Design the top cover of an indoor, drip-proof transformer case. Warm air leaves below it at front and rear, and it comes off whenever the unit is craned.

Datum: the side panels' top edges (z 0) and the middle of the case (x sideways, y front to back), in mm.

- It rests on the two side panels: outer faces at x ±381, depth y ±305.
- M6 nuts in those panels at y ±180, z −20, reached from outside.
- Front and rear cover panels have outer faces at y ±306.5. Above them a lip leans inward to a tip at y ±265, z −75. Keep at least 50 mm between that tip and the lid's edges for the air.
- Water dripping straight down must fall clear of the covers.
- Removable only with a tool, then straight up by one person: 10 kg at most.
- Guards inside reach up to z −3.
- Volume: 2,000 a year.

Drips and outgoing air meet at the same two edges, so the overhang and the skirt's depth matter most. The lid is 1.5 mm DC01, turret-punched, bent and powder-coated, 766 x 635 mm, with no hole in its top.

It reaches y ±317.5, 11 mm beyond the covers, so drips fall outside them. The skirts are 40 mm deep. At front and rear they turn 11 mm under, towards the case, which stiffens the long free edge and closes the overhang from below. From that edge to the lip's tip is √(41.5² + 37²) = 55.6 mm. A 50 mm skirt would leave less than the 50 mm asked for.

Across the width there is 0.5 mm of play on each side, so the lid drops over the panels. The side skirts run the full depth and cover the ends of the front and rear ones, leaving 0.5 mm seams. Each has two 8 mm holes for its M6 screws.

With 0.61 m² of sheet it weighs 0.61 × 1.5 × 7.85 = 7.2 kg.

The model, in FreeCAD:

```python
"""Lid. Front and rear skirts lie between the side skirts, and turn under to close the overhang; the origin is the middle of its top, 1.9 above the side panels' top edges (the brief's z 0), on which its side bends rest."""

import FreeCAD as App
import Part
from FreeCAD import Vector

RIGHT = Vector(1, 0, 0)
CASE_W = 762
CASE_D = 610
SKIN = 1.5
SLOT_W = 8
SKIRT, LID_OVERHANG, LID_SEAM = 40, 12.5, 0.5
SKIRT_RETURN, LID_PLAY = 11, 0.5  # the lid drops over the side panels
LID_W, LID_D = CASE_W + 2 * (LID_PLAY + SKIN), CASE_D + 2 * LID_OVERHANG
LID_SCREW_YS, LID_SCREW_DOWN = (-180, 180), 22  # in the side skirts


def hanging(width, depth, height, top=0, x=0):
    """A box that hangs down from the height top, with its middle at x."""
    return Part.makeBox(width, depth, height, Vector(x - width / 2, -depth / 2, top - height))


def round_along_x(box, radius):
    """Round the four edges that run along x."""
    return box.makeFillet(radius, [e for e in box.Edges if e.BoundBox.XLength > 1])


def round_top_sides(box, radius):
    """Round the two upper edges that run along y."""
    middle = box.BoundBox.Center.z
    return box.makeFillet(radius, [e for e in box.Edges if e.BoundBox.YLength > 1 and e.CenterOfMass.z > middle])


bend = 2 * SKIN

# top with the front and rear skirts and their returns
length = LID_W - 2 * (SKIN + LID_SEAM)
lid = round_along_x(hanging(length, LID_D, SKIRT), bend)
lid = lid.cut(round_along_x(hanging(length, LID_D - 2 * SKIN, SKIRT - 2 * SKIN, -SKIN), SKIN))
lid = lid.cut(hanging(length, LID_D - 2 * SKIRT_RETURN, SKIRT / 2, -SKIRT / 2))
for side in (-1, 1):  # room for the side bends
    lid = lid.cut(hanging(bend, LID_D, bend, x=side * (LID_W - bend) / 2))

# top with the side skirts
trough = round_top_sides(hanging(LID_W, LID_D - 2 * bend, SKIRT), bend)
trough = trough.cut(round_top_sides(hanging(LID_W - 2 * SKIN, LID_D - 2 * bend, SKIRT - SKIN, -SKIN), SKIN))

# below their bends the side skirts run on and close the corners
skirts = [hanging(SKIN, LID_D, SKIRT - bend, -bend, side * (LID_W - SKIN) / 2) for side in (-1, 1)]
lid = lid.multiFuse([trough] + skirts).removeSplitter()

for y in LID_SCREW_YS:
    lid = lid.cut(Part.makeCylinder(SLOT_W / 2, 2 * LID_W, Vector(-LID_W, y, -LID_SCREW_DOWN), RIGHT))

result = lid
Part.show(result)
```
